This plate is the floor of a small underwater vehicle and carries its pressure hull, sonar and trim weights. Datum: the vehicle's middle, x across and y toward the stern, in mm.
- Two side plates, inner faces at x ±232, have grooves 1.5 deep and 10.5 wide for it. M5 screws come through them at y ±35 and ±208 and reach 23.5 past the groove floor.
- The side plates end at y ±228 at this height.
- Hull supports: M5 from below at x ±41, y -55 and 105. Further M5 cap screws above, at x ±81 and the same y, are turned from below.
- Sonar: M5 from below at x ±22, y -186.
- Trim weights: M6 pairs, 70 apart along y, centred at x ±76, y -115 and 166.
- Four thrusters draw water from below through 96 mm mouths at x ±178, y ±125.
- Load 150 N, mostly at the hull supports. Fresh and sea water; it should add no weight when submerged.
- 50 a year.

The plate must be weightless in water and leave four large openings, so I rout it from 10 mm HDPE sheet. It is 467 mm wide, to fill both grooves, and 448 long.

Four bays, open to the sides, clear the thruster mouths. They leave a spine 208 wide under the hull, wings 124 wide amidships and a 30 mm bar at each end. Three 56 mm holes drain the spine. With 75 N going to each side, the bending moment between the supports is 75 x 192.5 = 14.4 N m. The net width there is 266 mm, so the stress is 3.3 MPa.

Threads in HDPE hold poorly, so each side screw enters a 5.5 mm edge hole and meets a barrel nut in a 9.9 mm cross hole, 15 mm in. The edge holes are 26 deep, which leaves the screw tips free. Holes of 12 mm let a key reach the cap screws above. The bow edge has a shallow scallop and each wing a 36 mm hole.

The part in build123d (millimetres):

```python
"""Bottom plate."""

from build123d import *

UP, DOWN = (Align.CENTER, Align.CENTER, Align.MIN), (Align.CENTER, Align.CENTER, Align.MAX)
SIDES = (-1, 1)
QUARTERS = [(sx, sy) for sy in SIDES for sx in SIDES]
CLEAR = {2: 2.4, 2.5: 2.9, 3: 3.4, 4: 4.5, 5: 5.5, 6: 6.6, 8: 9}  # clearance holes, ISO 273 medium
WIDTH = 480
SIDE_T = 8
INSIDE = WIDTH / 2 - SIDE_T  # inner face of a side plate
PLATE_T = 10  # thickness of the sheet
DADO_DEEP = 1.5
SPAN = INSIDE + DADO_DEEP
BOTTOM_SCREWS = (-208, -35, 35, 208)
BARREL_HOLE = 9.9
BARREL_IN = 15
EDGE_HOLE_DEEP = 26
BOTTOM_HALF, BOTTOM_BAR, BOTTOM_WING, BOTTOM_SPINE = 224, 30, 62, 104
BOTTOM_BAY_R, BOW_SCALLOP, BOW_SCALLOP_R = 50, 14, 64
WING_HOLE_X, WING_HOLE_D = 196, 36
KEEL_HOLES, KEEL_HOLE_D = (-105, 25, 160), 56  # drains under the hull
SADDLE_Y = (-55, 105)
HOOP_SCREW_X = 81
SADDLE_SCREW_X = 41
DRIVER_HOLE = 12  # the hoop screws are driven from below, through the bottom plate
BALLAST_PITCH = 70
BALLAST_AT = [(s * 76, y) for y in (-115, 166) for s in SIDES]
SEAT_Y = -186
SEAT_SCREWS = (-22, 22)


def outline(points):
    """A face through points (x, y) or (x, y, corner): a positive corner is a radius, a negative one a chamfer."""
    with BuildSketch() as sketch:
        Polygon(*[p[:2] for p in points], align=None)
        for x, y, corner in (p for p in points if len(p) == 3):
            vertex = sketch.vertices().sort_by_distance((x, y, 0))[0]
            if corner > 0:
                fillet(vertex, corner)
            else:
                chamfer(vertex, -corner)
    return sketch.sketch


def entry(at, along):
    """The plane in which a hole starts."""
    return Plane(at, z_dir=-Vector(along))


def blind(d, depth):
    """The section of a drilled hole, with the point of a 118 degree drill."""
    return Plane.XZ * outline([(0, 1), (d / 2, 1), (d / 2, -depth), (0, -depth - 0.3 * d)])


def drill(d, depth, holes):
    """Blind holes, each given by its start and its direction."""
    for at, along in holes:
        revolve(entry(at, along) * blind(d, depth), Axis(at, along), mode=Mode.SUBTRACT)


def pierce(d, depth, holes):
    """Holes of one diameter to a flat end, or right through a wall."""
    with Locations(*[entry(Vector(at) - Vector(along), along) for at, along in holes]):
        Cylinder(d / 2, depth + 1, align=DOWN, mode=Mode.SUBTRACT)


def downward(points, z):
    return [((x, y, z), (0, 0, -1)) for x, y in points]


def barrel_nuts(stations):
    return [(s * (SPAN - BARREL_IN), y) for s in SIDES for y in stations]


def edge_holes(stations):
    return [((s * SPAN, y, PLATE_T / 2), (-s, 0, 0)) for s in SIDES for y in stations]


SADDLE_SCREWS = [(s * SADDLE_SCREW_X, y) for y in SADDLE_Y for s in SIDES]
HOOP_SCREWS = [(s * HOOP_SCREW_X, y) for y in SADDLE_Y for s in SIDES]
SONAR_SCREWS = [(x, SEAT_Y) for x in SEAT_SCREWS]
BALLAST_BOLTS = [(x, y + s * BALLAST_PITCH / 2) for x, y in BALLAST_AT for s in SIDES]

inner, outer = BOTTOM_WING, BOTTOM_HALF - BOTTOM_BAR
with BuildPart() as plate:
    Box(2 * SPAN, 2 * BOTTOM_HALF, PLATE_T, align=UP)
    for sx, sy in QUARTERS:  # open bays under the thrusters
        extrude(outline([(sx * WIDTH, sy * inner), (sx * BOTTOM_SPINE, sy * inner, BOTTOM_BAY_R), (sx * BOTTOM_SPINE, sy * outer, BOTTOM_BAY_R), (sx * WIDTH, sy * outer)]), PLATE_T, mode=Mode.SUBTRACT)
    pierce(2 * BOW_SCALLOP_R, PLATE_T, downward([(0, BOW_SCALLOP - BOTTOM_HALF - BOW_SCALLOP_R)], PLATE_T))
    pierce(WING_HOLE_D, PLATE_T, downward([(s * WING_HOLE_X, 0) for s in SIDES], PLATE_T))
    pierce(KEEL_HOLE_D, PLATE_T, downward([(0, y) for y in KEEL_HOLES], PLATE_T))
    pierce(DRIVER_HOLE, PLATE_T, downward(HOOP_SCREWS, PLATE_T))
    pierce(CLEAR[5], PLATE_T, downward(SADDLE_SCREWS + SONAR_SCREWS, PLATE_T))
    pierce(CLEAR[6], PLATE_T, downward(BALLAST_BOLTS, PLATE_T))
    pierce(BARREL_HOLE, PLATE_T, downward(barrel_nuts(BOTTOM_SCREWS), PLATE_T))
    drill(CLEAR[5], EDGE_HOLE_DEEP, edge_holes(BOTTOM_SCREWS))

result = plate.part
```
